The operator of a remote-controlled robot wears a sensing arm whose forearm is a slim beam with moving parts on its outer side. A cover is wanted for the right one. It should hide those parts and guide the wearer's forearm, which lies inboard of the beam, without strapping it in: the arm slides lengthwise in use.

Axes: x from the elbow toward the hand, y upward with the forearm level, height outward from the beam's outer face.

- The beam spans y 2 to 23 and is 18 deep, inboard from its outer face.
- Two posts, 5 high, at (150, 11) and (208, 17), with 2.3 mm pilots for 2.9 x 9.5 tapping screws. A slider runs inside the beam, 2.4 below its outer face, so no screw may reach more than 7.4 into a post.
- A sensor lever stands 7 high at y = -3 and travels from x = 145 to 235. The finger that moves it is 5 high and sweeps y -10.5 to 4.5.
- An elbow guard ends at x = 120; the hand grip begins at x = 257.5.
- Two thin trim panels are glued on outside, between x = 162 and 242, y -21 and 8, and need a flat.
- Load: a resting arm and knocks.

Clearance over the lever fixes the height: the inner face lies 8 mm out from the beam, 1 mm above it. With a 2 mm wall the outer face is 10 mm out, and it stays flat there for the trim panels.

From that flat the shell curls over the beam and past its inner face, by 2 mm near the elbow and up to 16 mm toward the wrist, so it lies over only the outer edge of the wearer's forearm. It stays open below and inboard, so the arm can slide along it and come out inboard. It grows from 57 mm high near the elbow to 78 mm toward the wrist, and runs from x = 124 to 256, between guard and grip. A thicker band 11 mm wide stiffens the wrist end.

Two 9 mm bosses reach in to the posts, with sunk screws and 3 mm under their heads. They stay 2 mm clear of the sliding finger. A raised zigzag panel outside is for looks. A slot through the wall above it, 105 mm long, would set it off but leave a bridge of only 9 x 2 mm at the elbow end. A resting forearm, some 16 N on the curl's edge there and 29 mm inboard of the wall, would bend that bridge at up to 16 x 29 / 6 = 77 MPa, and sintered PA12 breaks near 48. So the wall stays whole there: spread over some 29 mm of its length, the same load bends it at about 16 x 29 / 19 = 24 MPa. Compound curves at ten a year suit sintered PA12, painted.

The part in CadQuery (millimetres):

```python
"""Forearm shell right. The beam's outer face, from which the brief counts height, lies at z = 24."""

import cadquery as cq

WALL = 2
CLEAR = 3.2
HEAD_ROOM = 6.2  # counterbore for a 2.9 or M3 head
CUFF = [(124, -22, 35, 4), (175, -32, 39, -4), (210, -33, 45, -10), (256, -35, 43, -8)]  # x, bottom, top, inner edge
CUFF_SIDE, CUFF_SCREWS, CUFF_POST = 34, [(150, 11), (208, 17)], 29  # the posts keep the screws' tips out of the slider's way
CUFF_RELIEF = [(131, -3), (154, -2), (162, 6), (188, 6), (194, 12), (224, 10), (238, 26), (134, 20)]
Z = cq.Vector(0, 0, 1)


def inset(outline, by):
    """An anticlockwise outline with every side moved inward."""
    moved = []
    for before, here, after in zip(outline[-1:] + outline[:-1], outline, outline[1:] + outline[:1]):
        a, b = (Z.cross(cq.Vector(q) - cq.Vector(p)).normalized() for p, q in ((before, here), (here, after)))
        corner = cq.Vector(here) + (a + b) * (by / (1 + a.dot(b)))
        moved.append((corner.x, corner.y))
    return moved


def rods(d, span, points):
    """Cylinders along z."""
    return cq.Workplane("XY", origin=(0, 0, span[0])).pushPoints(points).circle(d / 2).extrude(span[1] - span[0])


def facets(sections):
    """A faceted body through outlines given by their points in space."""
    wires = [cq.Wire.makePolygon([cq.Vector(*p) for p in section], close=True) for section in sections]
    return cq.Workplane(obj=cq.Solid.makeLoft(wires, True))


def cuff_section(bottom, top, inner, grow=0):
    """The outline across x of a half cuff that lies outside the beam and curls over it to the outer edge of the wearer's forearm."""
    line = [(bottom, 16), (bottom + 3, CUFF_SIDE - 6), (bottom + 11, CUFF_SIDE), (top - 13, CUFF_SIDE), (top - 3, CUFF_SIDE - 10), (top, 10), (top - 5, inner)][::-1]
    closed = line + [(bottom + 1, -60), (top - 20, -60)]
    return inset(closed, -grow)[:7] + inset(closed, WALL)[6::-1]


end, *last = CUFF[-1]
shell = facets([[(x, y, z) for y, z in cuff_section(*row)] for x, *row in CUFF])

# wrist band
band = cq.Workplane("YZ", origin=(end - 11, 0, 0)).polyline(cuff_section(*last, grow=3)).close().extrude(11)
shell = shell.union(band)

# the wall above it stays whole, to carry the curl
relief = [(CUFF_SIDE - 1, CUFF_RELIEF), (CUFF_SIDE + 2, CUFF_RELIEF), (CUFF_SIDE + 4, inset(CUFF_RELIEF, 1.5))]
shell = shell.union(facets([[(x, y, z) for x, y in outline] for z, outline in relief]))

# follows the zigzag
groove = (
    cq.Workplane("XY", origin=(0, 0, CUFF_SIDE + 3))
    .polyline(inset(CUFF_RELIEF, 3)[:6] + inset(CUFF_RELIEF, 4.2)[5::-1])
    .close()
    .extrude(1)
)
shell = shell.cut(groove)

shell = (
    shell.union(rods(9, (CUFF_POST, CUFF_SIDE), CUFF_SCREWS))
    .cut(rods(CLEAR, (CUFF_POST, CUFF_SIDE + 4), CUFF_SCREWS))
    .cut(rods(HEAD_ROOM, (CUFF_POST + 3, CUFF_SIDE + 4), CUFF_SCREWS))
)

result = shell
```
